Hot gas from a mower's silencer has to leave the body at the side, away from dry clippings. One pipe is needed per machine, 400 a year.

Measured outward along the pipe's straight axis from the silencer's outlet end:
- outlet: tube of 30 mm outside diameter and 27 mm bore, joined end to end by a sleeve clamp that covers 25 mm of each tube;
- body side at 140 mm; 6 mm inside it, the pipe passes a slot 50 mm wide;
- the track's inner edge at 168 mm, which the pipe must not reach.

Engine and pipe move up and down together by 90 mm in that slot. They hang on swinging links, so at mid-height they also stand 7 mm further aft than at the top and bottom; the slot's middle lies 3 mm aft of the pipe's place at top and bottom. Just outside the slot, the pipe passes over the upper edge of the body's side wall, which lies 19 mm under the pipe's axis at the bottom of the travel. The pipe sees exhaust heat, engine vibration, rain and wet grass.

The outlet and the clamp fix the outside at 30 mm, and the route is straight, so this can be a plain length of tube. It is sawn square to 152 mm. There is no bend, flange or bracket to pay for.

The length puts the mouth 12 mm outside the body, so gas doesn't blow back through the slot, and 16 mm short of the track's edge. In the slot, the tube has 10 mm on each side when centred. At mid-height it stands 4 mm aft of the slot's middle, which leaves 6 mm, the least to the slot's sides. The least gap on the way is at the bottom, over the side wall's edge: 19 - 15 = 4 mm.

A wall of 1.5 mm matches the outlet's bore, which leaves no step at the joint. The pipe weighs about 0.16 kg, little enough to hang from the clamp alone. Stainless steel 304 stands heat and wet grass bare; paint would burn off near the joint.

The model, in CadQuery:

```python
"""Exhaust pipe, along z from the silencer's outlet end. EXHAUST_X counts from the mower's middle: to the silencer's riser, the joint and the mouth."""

import cadquery as cq

EXHAUST_D = 30
EXHAUST_WALL = 1.5
EXHAUST_X = (140, 205, 357)

# leads the silencer's gas out through the slot in the body's side
pipe = (
    cq.Workplane("XY")
    .circle(EXHAUST_D / 2)
    .circle(EXHAUST_D / 2 - EXHAUST_WALL)
    .extrude(EXHAUST_X[2] - EXHAUST_X[1])
)

result = pipe
```
